- Two 17 × 35 × 10 mm ball bearings sit in a hub, 33 mm apart. This part keeps their inner rings at that distance.
- The inner rings have shoulders 22.8 mm across. An end screw clamps rings and spacer with about 9 kN.
- Round it lies a sleeve for the outer rings, bore 30 mm, which may sit 0.15 mm off the axis. The sleeve swings with the hub while this part stands still.
- Hub, bearings and both spacers are put together first. Only then is a 17.01 mm shaft pushed through; its end has a 0.5 mm chamfer. Nobody can reach in to line the part up.
- Yearly need: 300.

A plain tube would do the clamping, but it would drop to the bottom of the sleeve before the shaft arrives and block it. So the tube gets a collar in the middle, 29.2 mm across and 9 mm long, which rests in the 30 mm sleeve. With the sleeve itself 0.15 mm low, the bore can sag 0.55 mm, and the shaft's chamfer still finds it, as it can catch 0.645 mm.

The bore is 17.3 mm. Once the shaft is in, the spacer can shift by only 0.145 mm. With the sleeve 0.15 mm off the other way, the collar clears it by 0.4 − 0.15 − 0.145 = 0.105 mm. A collar of 29.4 mm would sag less, but clear by only 0.005 mm. Ordinary turning tolerances use that up, and it could rub on the swinging sleeve.

The ends are 22 mm across, inside the ring shoulders, so they touch nothing that turns. The clamp presses 145 mm² with 62 MPa, easy for C45. It is turned from bar, 33 mm long, with square end faces.

The model, in CadQuery:

```python
"""Inner spacer."""

import cadquery as cq

BALL_BORE = 17
BALL_OD = 35
BALL_SPACER = 33


def sleeve(bore, outer, start, end):
    return (
        cq.Workplane("XY")
        .workplane(offset=start)
        .circle(outer / 2)
        .circle(bore / 2)
        .extrude(end - start)
    )


INNER_SPACER, OUTER_SPACER = (BALL_BORE + 0.3, 22), (BALL_OD - 5, BALL_OD - 0.3)
SPACER_COLLAR = (OUTER_SPACER[0] - 0.8, 12, BALL_SPACER - 12)  # holds the inner spacer near the axis until the shaft has entered, then stays clear of the outer one

spacer = sleeve(*INNER_SPACER, 0, BALL_SPACER).union(sleeve(INNER_SPACER[0], *SPACER_COLLAR))

result = spacer
```
